- Spreads a propane and air mixture, 13 kW, into a line of flame at least 600 mm long in an outdoor fire table.
- Datum: the burner's axis at mid-length; x along it, z up.
- Plates close the burner's ends at x ±375.
- Mixture enters from below at x 0 through a neck 15.7 mm across, which ends at z −8.5.
- A spark tip waits at x 315, y −11, z 13. A flame sensor stands at x 315, y 20, its tip at z 28. Both need a flame.
- The floor of the pan is at z −28.
- Neck and end plates are joined gas-tight.
- Runs at up to 400 °C; rain falls on it.
- Needed: 500 a year.

A straight line of flame needs only a straight tube. Stock 304 stainless, 25 × 1.5 mm, stands the heat and the rain and welds well. It is sawn to 750 mm, and the holes are drilled in a jig.

There are 24 pairs of 2.5 mm ports at 30 mm pitch, 690 mm from first to last. Together they open 236 mm², less than the bore's 380 mm², so pressure stays fairly even along the tube.

The ports point 40° to either side of the top. One pair lies at x 315: on one side it aims at the spark tip, and on the other its line passes the sensor about 4 mm below the sensor's tip.

The inlet hole is 16 mm, a close fit for the neck. There are no other holes, so water that gets in can leave only by the neck.

The model, in CadQuery:

```python
"""Burner tube."""

import cadquery as cq

TUBE_D = 25
TUBE_WALL = 1.5
TUBE_L = 750
PORT_D, PORT_PITCH, PORT_COUNT, PORT_ANGLE = 2.5, 30, 24, 40
NECK_HOLE = 16

tube = (
    cq.Workplane("YZ")
    .circle(TUBE_D / 2)
    .circle(TUBE_D / 2 - TUBE_WALL)
    .extrude(TUBE_L / 2, both=True)
)

for s in (-1, 1):
    ports = (
        cq.Workplane("XY")
        .transformed(rotate=(s * PORT_ANGLE, 0, 0))
        .rarray(PORT_PITCH, 1, PORT_COUNT, 1)
        .circle(PORT_D / 2)
        .extrude(TUBE_D)
    )
    tube = tube.cut(ports)

neck = cq.Workplane("XY").circle(NECK_HOLE / 2).extrude(-TUBE_D)
tube = tube.cut(neck)

result = tube
```
